- Upright that holds a die sprayer's arm above a casting machine's clamp.
- Datum: the face that its foot stands on.
- The foot has a 25 mm bore, 42 mm high, and one clamping screw.
- The arm's clamp has a 25 mm bore, 56 mm high, centred 211 mm above the datum. Two screws hold it, and it must slide and turn when the sprayer is set up.
- Arm and sprayer weigh about 8 kg together and hang up to 460 mm to one side.
- The arm's end may sag by no more than 1 mm through bending of this part.
- Release agent and water mist settle on it.
- 100 a year.

Sag decides more than strength here. The load's moment is 8 kg × 9.81 × 0.46 m = 36 N m. In a solid 25 mm bar that gives only 24 MPa. Over the free 169 mm between foot and clamp centre the bar tilts by 0.0016 rad, which lowers the arm's end by about 0.7 mm.

I use C45 bright bar, ground to 24.94 mm so that both bores slide over it, and chromed against the mist and the clamping screws. There are no flats or holes, because the arm has to be free to take any height and angle.

The post is 338 mm long, of which 99 mm stand free above the clamp. Both ends have a 1 mm chamfer that leads them into the bores.

The part in build123d (millimetres):

```python
"""Sprayer post."""

from build123d import *

RUN = 0.06
POST_PAD_Z = 197
POST_D = 25
POST_TOP = 535
ADD = Mode.ADD
ALONG = {"x": (1, 0, 0), "y": (0, 1, 0), "z": (0, 0, 1)}
MIDDLE = [(0, 0)]


def across(axis, at):
    return {"x": Plane.YZ.offset(at), "y": Plane.XZ.offset(-at), "z": Plane.XY.offset(at)}[axis]


def prism(axis, sketch, span, mode=ADD, frame=Location()):
    extrude(frame * (across(axis, min(span)) * sketch), max(span) - min(span), dir=(frame * Pos(ALONG[axis])).position - frame.position, mode=mode)


def boss(axis, d, span, places=MIDDLE, mode=ADD, frame=Location()):
    with BuildSketch() as sketch:
        with Locations(*places):
            Circle(d / 2)
    prism(axis, sketch.sketch, span, mode, frame)


with BuildPart() as part:
    boss("z", POST_D - RUN, (0, POST_TOP - POST_PAD_Z))
    chamfer(part.edges().filter_by(GeomType.CIRCLE), 1)

result = part.part
```
